Design the shaft that carries the rotor of a 250 W hub motor and links it to a brake and a planetary gear. From the brake hub's inboard face, the neighbours sit as follows: brake hub 0 to 7.7 mm (bore 12.04, flat 5 mm from the axis), ball bearing 12 to 20 (bore 12), rotor hub 20 to 45 (bore 11.97), second bearing 45 to 53, and sun gear 55 to 65 (bore 8, flat 3.3 mm from the axis). It turns at 2,900 rpm with up to 1.6 N·m, and the brake holds 3 N·m through the sun gear. The housing is closed and dry; 4,000 shafts are made a year.

The 3 N·m of the brake passes through the 8 mm end: 3,000 / 100 mm³ = 30 MPa, and about 40 MPa at the flat. Plain C45 bears that without hardening, so the shaft is turned from bar and blackened.

One diameter of 12 mm runs through brake hub, bearings and rotor, and only the gear end steps down to 8 mm. All seats are turned in one chucking, which keeps the two bearings and the sun gear in line. The rotor is pressed on a knurl that stops short of both bearing seats, so the knurl can't mark them. The rotor itself could: a bore of 11.97 mm has to be forced over the bearing seat on the gear side with 0.03 mm of interference, and scores it. The rotor's designer is therefore asked to open the bore to 12.01 to 12.03 mm, which slides over the seat. The knurl is rolled up to 12.1 mm, so that it alone grips, with 0.07 to 0.09 mm of interference. The model below draws it as a plain band of that diameter. The brake hub and the sun gear sit on milled flats and are bonded: the flat carries the torque, and the adhesive takes out the play that would hammer at each reversal. Both ends are chamfered for assembly. The whole shaft is 66 mm long.

The part in FreeCAD (millimetres):

```python
"""Rotor shaft. The brake's hub and the sun are bonded on its flats. The knurl under the rotor is drawn as a plain band over its crests.
z = 159 is the brake hub's inboard face, and z runs toward the sun."""

import FreeCAD as App
import Part
from FreeCAD import Vector

BOND = 0.04
SUN_FLAT = 3.3
DISC_FLAT = 5


def turned(profile):
    """The half section (r, z) of a round piece, revolved about z."""
    points = [Vector(r, 0, z) for r, z in profile]
    face = Part.Face(Part.makePolygon(points + points[:1]))
    return face.revolve(Vector(0, 0, 0), Vector(0, 0, 1), 360)


ROTOR_KNURL, KNURL_R = (181, 202), 6.05      # from, to; the radius over its crests, for a rotor bore of 12.01 to 12.03
ROTOR_SHAFT = [(0, 159), (5.5, 159), (6, 159.5), (6, ROTOR_KNURL[0]), (KNURL_R, ROTOR_KNURL[0]), (KNURL_R, ROTOR_KNURL[1]), (6, ROTOR_KNURL[1]), (6, 212.5), (5.5, 213), (4 - BOND / 2, 213), (4 - BOND / 2, 224.5), (3.5, 225), (0, 225)]
ROTOR_FLATS = ((DISC_FLAT, 158, 167), (SUN_FLAT, 213.5, 226))      # from the axis, from, to

shaft = turned(ROTOR_SHAFT)
for flat, z0, z1 in ROTOR_FLATS:
    x0 = flat - BOND / 2
    shaft = shaft.cut(Part.makeBox(8 - x0, 16, z1 - z0, Vector(x0, -8, z0)))

result = shaft
Part.show(result)
```
